- Two cameras look up through a machine's deck and measure the parts on two nozzles, 27 mm apart, at the same moment. This part holds them under the deck.
- Datum: the deck's underside, midway between the lens axes; x along the line through both.
- Deck: 20 mm holes at x ±13.5 for the lenses; M3 threads at x ±34, y 0, reached from below; a 4.5 mm hole at x 0, y 12.5 for a light's lead, which must stay open.
- Cameras: 26 mm square, 45 g each, lens barrel 12 mm across. Each has two M2 threads, 5 mm deep, in its front face, at −9.5/−6 and 9.5/6 from the lens axis.
- The cameras are fitted on the bench, before the deck is laid on its base.
- Each camera's exact position is calibrated later, but must not change afterwards.
- Need: 300 a year.

Both cameras go on one plate, so their 27 mm spacing is set by two bores drilled in one holding and the pair can be built up on the bench. It is milled from 6061: a flat piece 80 x 20 x 5 mm with drilled holes, which needs no tooling at 300 a year. It is narrower than the cameras because of the light's lead: the hole for it begins at y 12.5 − 2.25 = 10.25, and the plate ends at y 10.

The lens bores are 12.2 mm. The 0.1 mm of play round each barrel is taken out by calibration, and the screws then hold the camera still.

The M2 screws go in from the top, and part of each head lies under the deck's solid metal beside the 20 mm hole. They must therefore be sunk. Of the 5 mm thickness, 2.5 takes the 2 mm head and 2.5 stays under it; an M2 x 6 then reaches 3.5 mm into the camera.

The plate's own screws sit at x ±34. The camera bodies end at 26.5, which leaves almost 5 mm beside an M3 head for the key.

The model, in build123d:

```python
"""Twin camera plate. Its origin is on the deck's top face, 10 mm above the brief's datum; z points up."""

import math
from collections import namedtuple
from functools import cache
from build123d import *

UP = (0, 0, 1)
DOWN = (0, 0, -1)
CUT = Mode.SUBTRACT
SIDES = (-1, 1)
Row = namedtuple("Row", "kind d length way seats")
CLEARANCE = {2: 2.4, 2.5: 2.9, 3: 3.4, 4: 4.5, 5: 5.5}
COUNTERBORE = {2: 4.3, 3: 6, 4: 8, 5: 10}
DECK_T = 10
NOZZLE_X = 13.5  # of each lens axis from the middle of the plate: half the distance between the nozzles
CAMERA_PLATE_T = 5
LENS_HOLE = 12.2
CAMERA_HOLES, LENSES = [(s * 9.5, s * 6) for s in SIDES], {"Camera plate": [0], "Twin camera plate": [s * NOZZLE_X for s in SIDES]}
CAMERA_BODY_SCREWS = Row("Cap", 2, 6, UP, [(x, y, -DECK_T - 2.5) for x, y in CAMERA_HOLES])
CAMERA_SCREWS = Row("Cap", 3, 10, DOWN, [(s * 34, 0, -DECK_T - CAMERA_PLATE_T) for s in SIDES])


def outline(corners):
    """A face through corners (u, v) or (u, v, radius)."""
    runs = []
    for before, corner, after in zip(corners[-1:] + corners[:-1], corners, corners[1:] + corners[:1]):
        tip = Vector(*corner[:2])
        if len(corner) == 2:
            runs.append([tip])
            continue
        a, b = (Vector(*before[:2]) - tip).normalized(), (Vector(*after[:2]) - tip).normalized()
        half = math.acos(a.dot(b)) / 2
        leg, rise = corner[2] / math.tan(half), corner[2] / math.sin(half) - corner[2]
        runs.append([tip + a * leg, tip + (a + b).normalized() * rise, tip + b * leg])
    edges = []
    for run, following in zip(runs, runs[1:] + runs[:1]):
        if len(run) == 3:
            edges.append(Edge.make_three_point_arc(*run))
        if (following[0] - run[-1]).length > 1e-6:
            edges.append(Edge.make_line(run[-1], following[0]))
    return Face(Wire(edges))


def oblong(u0, u1, v0, v1, r):
    return [(u0, v0, r), (u1, v0, r), (u1, v1, r), (u0, v1, r)]


def prism(corners, axis, start, end, mode=Mode.ADD):
    """Sketches the corners across an axis, as (y, z), (x, z) or (x, y), and extrudes them along it."""
    start, end = sorted((start, end))
    plane = {"x": Plane.YZ.offset(start), "y": Plane.XZ.offset(-end), "z": Plane.XY.offset(start)}[axis]
    with BuildSketch(plane) as section:
        add(outline(corners))
    extrude(section.sketch, amount=end - start, dir=plane.z_dir, mode=mode)


def at(point, z_way=UP, x_way=None):
    return Plane(origin=point, x_dir=x_way, z_dir=z_way).location


def boss(d, points, way, length, mode=Mode.ADD):
    with Locations(*[at(point, way) for point in points]):
        Cylinder(d / 2, length, align=(Align.CENTER, Align.CENTER, Align.MIN), mode=mode)


def drill(d, points, way, depth):
    boss(d, points, way, depth, CUT)


def clear(row, sunk=False, d=None):
    """Clearance holes for a row of screws, counterbored if sunk."""
    drill(d or CLEARANCE[row.d], row.seats, -Vector(row.way), row.length)
    if sunk:
        drill(COUNTERBORE[row.d], row.seats, row.way, 16)


def moved(row, place):
    way = (place * Pos(row.way)).position - place.position
    return row._replace(way=tuple(way), seats=[tuple((place * Pos(seat)).position) for seat in row.seats])


def repeated(row, places):
    return row._replace(seats=[seat for place in places for seat in moved(row, place).seats])


def camera_plate(lenses):
    with BuildPart() as piece:
        prism(oblong(-40, 40, -10, 10, 3), "z", -DECK_T - CAMERA_PLATE_T, -DECK_T)
        drill(LENS_HOLE, [(x, 0, -DECK_T) for x in lenses], DOWN, CAMERA_PLATE_T)
        clear(repeated(CAMERA_BODY_SCREWS, [Pos(x, 0) for x in lenses]), sunk=True)
        clear(CAMERA_SCREWS)
    return piece.part


@cache
def make_twin_camera_plate():
    return camera_plate(LENSES["Twin camera plate"])


result = make_twin_camera_plate()
```
